- Plain bearing for a brush roller's axle on a pool robot, lubricated only by pool water with some grit.
- The journal is glass-filled plastic, 30 mm across at its inner end and tapering 0.6° a side outward. It turns at 52 rpm.
- Load: 83 N steady from the track; about 100 N at rest on the poolside.
- It sits in a plastic frame 14 mm deep. The seat is 34.5 mm across at the outer face and tapers 0.6° a side inward. A slot there, 3.2 mm wide, 1.25 mm deep and 6.3 mm long, is open to the bore.
- From the frame's outer face, a track wheel starts 2 mm outside and the journal's shoulder stands 14.6 mm inside. The wheel's hub is 29.4 mm across, and its rim starts at 56 mm. Inward, the roller's far end meets its own support after 0.5 mm, which keeps the wheel off the frame. The bush must keep the shoulder off it.
- 80,000 a year.

The pressure is low: 83 N over 30 x 15.8 mm is 0.18 MPa, at a sliding speed of 0.08 m/s. Acetal runs at that in plain water, without grease.

The bore follows the journal's taper with 0.3 mm of play on the diameter, enough for a water film and some swelling. The outside follows the seat's taper and is 0.09 mm larger, so it presses in and tightens as it goes home. A key, 3 mm wide and 6 mm long, stops it turning if the press fit relaxes.

A flange 1.5 mm thick lies on the frame's outer face and sets how deep the bush goes in. It takes no thrust from the wheel, whose hub is smaller than the bore and whose rim lies outside the flange. The other end stands 0.3 mm out of the frame and meets the journal's shoulder when the roller moves outward. Only the press fit holds the bush against that push. Both tapers also let the injection-moulded part off its core and out of its cavity.

CAD program (CadQuery, mm):

```python
"""Axle bush, built about its own z, which is the distance from the robot's middle plane: the frame's outer face is at z = 177."""

import math
import cadquery as cq

FINE_DRAFT = 0.6  # bores, bosses and running faces
PLAY = 0.3  # on the diameter of water-lubricated bearings
FRAME_IN = 163
FRAME_OUT = 177
JOURNAL_D, BUSH_D, BUSH_FLANGE_T, BUSH_KEY = 30, 34.5, 1.5, (3, 2.2, 6)


def lean(length, angle=FINE_DRAFT):
    """How far a drafted face moves in over this length."""
    return length * math.tan(math.radians(angle))


start, end, r = FRAME_IN - 0.3, FRAME_OUT + BUSH_FLANGE_T, BUSH_D / 2 + 0.045
bore_r = (JOURNAL_D + PLAY) / 2

bush = (
    cq.Workplane("XZ")
    .polyline([
        (bore_r, start + 0.5),
        (bore_r + 0.4, start),
        (r - 0.6, start),
        (r - lean(FRAME_OUT - start - 0.5), start + 0.5),
        (r, FRAME_OUT),
        (r + 3, FRAME_OUT),
        (r + 3, end),
        (bore_r - lean(end - start - 0.5), end),
    ])
    .close()
    .revolve(360, (0, 0, 0), (0, 1, 0))
)
key = (
    cq.Workplane("XY", origin=(0, BUSH_D / 2, FRAME_OUT))
    .rect(*BUSH_KEY[:2])
    .extrude(-BUSH_KEY[2], taper=FINE_DRAFT)
)

result = bush.union(key)
```
